Folding propeller blade for a spraying drone, for rotors that turn counter-clockwise seen from above; two per rotor, 1,200 a year.

It pivots 35 mm from the rotor's axis, between flat 28 mm washers 13 mm apart. The hub's middle block, 32 mm wide, has its face 16 mm inboard of the pivot and must stop the blade at 90° of fold each way.

A finished spar in glass-filled nylon is supplied and must become one with the blade. It has a sleeve of 18 mm diameter and 13 mm height on the pivot, and a tongue on the blade's middle surface that reaches 85 mm outward, 25 to 36 mm wide, thinning from 5 to 2 mm.

Each blade lifts 74 N at 2,300 rpm for 3.5 N m of torque, and 145 N at 3,200 rpm. The next rotor's axis is 1,163 mm away; keep 100 mm between tips. Sun, rain, pesticide.

Lift at low power wants a large disc, so the blade reaches 473 mm from its pivot. That makes a 1,016 mm rotor with 147 mm between tips.

It is injection-moulded over the spar in the same glass-filled nylon, so the two fuse. The spar fills the core of the 13 mm root, which would otherwise cool slowly and form voids.

At 3,200 rpm a blade of about 0.15 kg, centred 0.2 m out, pulls 3.4 kN. The material loops round the sleeve with 6.5 mm at each side. Less the room for the tongue that is about 138 mm², or 25 MPa if the spar carried nothing. Fatigue must be tested.

The eye has a 15.5 mm radius and clears the hub's block; the flanks, 16 mm from the middle, meet it at 90°. The gate is trimmed on a flat at the eye's heel.

From root to tip the section changes without a step. Chord is 75 mm at most; pitch rises to 22° beyond the neck and falls to 9° at the tip.

The model, in CadQuery:

```python
"""Blade CCW."""

import math
import cadquery as cq


def sin(angle):
    return math.sin(math.radians(angle))


def cos(angle):
    return math.cos(math.radians(angle))


ROOT_T = 13
ROOT_EYE = 15.5
NECK_W = 32
NECK_X = 34
BLADE_ROWS = [  # from the pivot: place, leading edge, chord, pitch, thickness, and how square the section is
    (-17, 16.5, 35, 0, 15, 1), (-2, 16.5, 35, 0, 15, 1), (12, 16.5, 35, 0, 14.4, 1), (24, 16.7, 35.5, 1, 12.6, 0.85), (38, 18, 38, 6, 10.6, 0.55), (55, 22, 48, 15, 8.4, 0.25),
    (85, 29, 67, 22, 5.9, 0), (125, 33, 75, 22, 5.3, 0), (185, 33, 72, 19, 4.7, 0), (265, 30, 63, 16, 4.2, 0), (345, 24, 52, 13, 3.5, 0), (410, 15, 40, 11, 2.8, 0), (450, 5, 28, 10, 2.2, 0), (473, -8, 14, 9, 1.6, 0)]
TRAIL_T, CAMBER = 0.9, 0.04
HEEL_X = 15  # a flat on the eye, where the gate is trimmed
SPAR_SHARE, SPAR_EYE = 0.32, 18  # a spar of the same nylon fills the middle third of root and neck, which are too thick for one shot
SPAR_ROWS = [(-12, 0.37, 0.57), (-8, 0.2, 0.74), (-2, 0.12, 0.82), (12, 0.1, 0.84), (24, 0.09, 0.85), (38, 0.08, 0.87), (55, 0.08, 0.82), (85, 0.13, 0.56)]  # place, and from and to as shares of the chord


def both_sides(half):
    """Corners of one side, followed by their twins on the other."""
    return half + [(x, -y) for x, y in half[::-1]]


def chord_point(row, share, face=0):
    """A point of a clockwise blade's section: share of the chord from the leading edge; face 1 above, -1 below, 0 on the camber line."""
    x, lead, chord, pitch, thick, square = row
    foil, box = 2.6 * math.sqrt(share) * (1 - share), math.sqrt(1 - (1 - share) ** 10) * (1 - share ** 10)
    half = (thick - TRAIL_T * 0.3) / 2 * (foil + square * (box - foil)) + TRAIL_T / 2 * math.sqrt(share)
    u, v = lead / cos(pitch) - share * chord, CAMBER * chord * (4 * share * (1 - share) - 0.7) * min(pitch / 9, 1) + face * half
    return cq.Vector(x, -(u * cos(pitch) - v * sin(pitch)), u * sin(pitch) + v * cos(pitch))


def section(points, parameters):
    """A closed wire: a spline through the points and a straight edge back to the first."""
    return cq.Wire.assembleEdges([
        cq.Edge.makeSpline(points, parameters=parameters),
        cq.Edge.makeLine(points[-1], points[0]),
    ])


def root_waste():
    """What lies beyond the round eye, the two flat seats and the flanks that stop the fold. The flanks sweep out into the neck."""
    corners = both_sides([(-2, 0.2 - ROOT_EYE), (8, -NECK_W / 2), (NECK_X - 11, -NECK_W / 2), (NECK_X + 9, -NECK_W / 2 - 7)])
    profile = (
        cq.Sketch()
        .polygon(corners + corners[:1])
        .vertices(cq.selectors.BoxSelector((NECK_X - 12, -NECK_W, -1), (NECK_X - 10, NECK_W, 1)))
        .fillet(50)
        .reset()
        .circle(ROOT_EYE)
        .push([(-HEEL_X - ROOT_EYE / 2, 0)])
        .rect(ROOT_EYE, NECK_W, mode="s")
        .reset()
        .clean()
    )
    root = cq.Workplane("XY").placeSketch(profile).extrude(ROOT_T / 2, both=True, taper=1)
    return cq.Workplane("XY").box(2 * NECK_X, 2 * NECK_W, 2 * ROOT_T).cut(root)


def blade_row(x):
    """The section at a row, or at any place in the root."""
    return x, *min(BLADE_ROWS, key=lambda row: abs(row[0] - x))[1:]


def blade_body():
    """One loft from the eye to the tip, with no step or flute."""
    shares = (1, 0.96, 0.88, 0.75, 0.55, 0.35, 0.18, 0.07, 0.015)
    parameters = [-math.sqrt(s) for s in shares] + [0] + [math.sqrt(s) for s in shares[::-1]]
    sections = []
    for row in BLADE_ROWS:
        points = [*(chord_point(row, s, 1) for s in shares), chord_point(row, 0), *(chord_point(row, s, -1) for s in shares[::-1])]
        sections.append(section(points, parameters))
    return cq.Workplane(obj=cq.Solid.makeLoft(sections)).cut(root_waste())


def spar_body():
    """A tongue with round edges that follows the blade's twist, and a sleeve from seat to seat."""
    turns, r = range(15, 360, 30), SPAR_EYE / 2
    sections = []
    for x, start, end in SPAR_ROWS:
        points = [chord_point(blade_row(x), (start + end) / 2 + (end - start) / 2 * cos(a), SPAR_SHARE * (sin(a) + sin(3 * a) / 8) * 8 / 7) for a in turns]
        sections.append(section(points, list(turns)))
    sleeve = (
        cq.Workplane("XZ")
        .polyline([(0, -ROOT_T / 2), (r - 0.2, -ROOT_T / 2), (r, 0), (r - 0.2, ROOT_T / 2), (0, ROOT_T / 2)])
        .close()
        .revolve(360, (0, 0, 0), (0, 1, 0))
    )
    return cq.Workplane(obj=cq.Solid.makeLoft(sections, True)).union(sleeve)


def make_blade_cw():
    """Moulded over its spar and fused to it, so that root and neck are solid. It loops round the spar's sleeve."""
    return blade_body().cut(spar_body())


result = make_blade_cw().mirror("XZ")
```
